A two-wheeled toy robot rests its tail on this part, which slides over tables and floors. Children pull it off to build something else.

Datum: the underside of a brick plate, with z down and the origin midway between four tubes.
- The tubes have 4.8 mm bores, 2.9 mm deep, at (±4, ±4) mm. Their diagonal distance may differ from the part's by 0.13 mm.
- The wheel axis is 24.2 mm above the datum and 48 mm ahead; the wheels are 70 mm across. The body must rest 2 to 2.5° nose up.
- Load: 0.3 N, sliding in any direction at up to 0.55 m/s, reached when the robot spins on the spot.
- The plate lets go of the robot at about 35 N, so this part must come off well below that, by fingernail.
- The plate's rear edge is 11.9 mm from the origin; don't pass it.
- Quantity: 10,000 a year.

Acetal slides well on tables and floors and needs no ball or axle, so I mould the glide in one piece. It is a dome of 11 mm radius, 9 mm high, which sets the body 2.2° nose up. The wall is 1.5 mm.

Four round studs pressed into four tubes would fight over any error in spacing. Each stud is therefore only 4.5 mm across, 0.3 mm less than its tube, and grips by two small ribs set across its diagonal, 4.92 mm over both. Along the diagonal it is free to shift. The two diagonals together still fix the part both ways. I estimate 15 N to pull it off, to be tested.

The studs are 1.7 mm long and hollow, with walls of 0.95 mm, and run on as hollow columns to the dome.

A lip of 11.8 mm radius stands 1.2 mm clear of the plate, which leaves a gap for a fingernail.

Once off, the glide is 23.6 mm across and 10.7 mm high, and fits in the 31.7 mm cylinder that toys are checked with for small parts. A small child could choke on it. The robot must carry the warning that it is not for children under three. A bigger glide would not spare it that, as the wheels' axles also pull out and fit in the cylinder.

The part in build123d (millimetres):

```python
"""Tail glide. Dome that carries the tail, with a lip to pull it off by."""

import math
from build123d import *

MODULE = 40
HALF = MODULE / 2
WALL = 1.5
DRAFT = 0.5
LEAD_IN = 0.3
CRUSH, CRUSH_R = 0.06, 0.4  # how far a crush rib stands into its mate, and its radius; the faces beside it are clear, so the ribs alone grip
DOWEL_D = 1.4
STUD_D, STUD_PITCH, STUD_H = 4.8, 8, 1.7
GLIDE_R = 11
GLIDE_H = 9
GLIDE_LIP_R = 11.8
GLIDE_NECK = 1.2
GLIDE_STUD_PLAY = 0.3  # on the diameter, between a stud's body and the plate's tube


def four(x, y):
    return [(x, y), (-x, y), (-x, -y), (x, -y)]


def polar(r, angle):
    return r * math.cos(math.radians(angle)), r * math.sin(math.radians(angle))


def drafted(sketch, root, tip, mode=Mode.ADD, draft=DRAFT):
    """Extrudes a sketch from the height root to the height tip, narrowing toward the tip by the draft."""
    solids = [Solid.extrude(Pos(0, 0, root) * face, (0, 0, tip - root)) for face in sketch.faces()]
    if draft:
        neutral = Plane((0, 0, root), z_dir=(0, 0, tip - root))
        solids = [s.draft([f for f in s.faces() if abs(f.normal_at().Z) < 0.5], neutral, draft) for s in solids]
    add(solids, mode=mode)


def straight(sketch, root, tip, mode=Mode.ADD):
    drafted(sketch, root, tip, mode, draft=0)


def discs(places, r):
    with BuildSketch() as sketch:
        with Locations(*places):
            Circle(r)
    return sketch.sketch


def patch(x0, x1, y0, y1, r=0):
    with BuildSketch() as sketch:
        with Locations(((x0 + x1) / 2, (y0 + y1) / 2)):
            Rectangle(abs(x1 - x0), abs(y1 - y0))
        if r:
            fillet(sketch.vertices(), r)
    return sketch.sketch


def turned(points, mode=Mode.ADD):
    """Revolves an outline of (radius, height) points about Z."""
    with BuildSketch(Plane.XZ) as section:
        Polygon(*points, align=None)
    revolve(section.sketch, Axis.Z, mode=mode)


def crush_ribs(places, root, tip):
    """Half-round ribs with a lead-in, which flatten as a fit is pushed home."""
    lead = tip - math.copysign(LEAD_IN, tip - root)
    straight(discs(places, CRUSH_R), root, lead)
    drafted(discs(places, CRUSH_R), lead, tip, draft=25)


def dowels(places, root, tip, d=DOWEL_D):
    """Moulded pins with a lead-in."""
    lead = tip - math.copysign(LEAD_IN, tip - root)
    drafted(discs(places, d / 2), root, lead)
    drafted(discs(places, d / 2 - abs(lead - root) * math.tan(math.radians(DRAFT))), lead, tip, draft=35)


DIAGONALS = (45, 135, 225, 315)

studs, centre, neck = four(STUD_PITCH / 2, STUD_PITCH / 2), GLIDE_H - GLIDE_R, GLIDE_R - 0.6
with BuildPart() as part:
    drafted(discs(studs, STUD_D / 2 + 0.15), GLIDE_H, 0)
    with Locations((0, 0, centre)):
        Sphere(GLIDE_R - WALL / 2, mode=Mode.INTERSECT)
    with BuildSketch(Plane.XZ):
        with Locations((0, centre)):
            Circle(GLIDE_R)
            Circle(GLIDE_R - WALL, mode=Mode.SUBTRACT)
        add(patch(0, HALF, 0, HALF), mode=Mode.INTERSECT)
    revolve(axis=Axis.Z)
    turned([(neck, 0), (HALF, 0), (HALF, GLIDE_NECK), (neck + 0.05, GLIDE_NECK)], Mode.SUBTRACT)
    turned([(neck - 0.8, GLIDE_NECK), (GLIDE_LIP_R, GLIDE_NECK), (GLIDE_LIP_R - 0.02, GLIDE_NECK + 1), (neck - 0.8, GLIDE_NECK + 1.2)])
    # Each stud is a diamond pin: two ribs across its diagonal grip a toy-brick tube of 4.8, and it is free along the diagonal
    dowels(studs, 0, -STUD_H, STUD_D - GLIDE_STUD_PLAY)
    ribs = [Vector(stud) + polar(STUD_D / 2 + CRUSH - CRUSH_R, turn + side) for stud, turn in zip(studs, DIAGONALS) for side in (90, -90)]
    crush_ribs(ribs, 0, LEAD_IN - STUD_H)
    with BuildPart() as pins:
        drafted(discs(studs, STUD_D / 2 - 1.1), -STUD_H, GLIDE_H)
        with Locations((0, 0, centre)):
            Sphere(GLIDE_R - WALL, mode=Mode.INTERSECT)
    add(pins.part, mode=Mode.SUBTRACT)

result = part.part
```
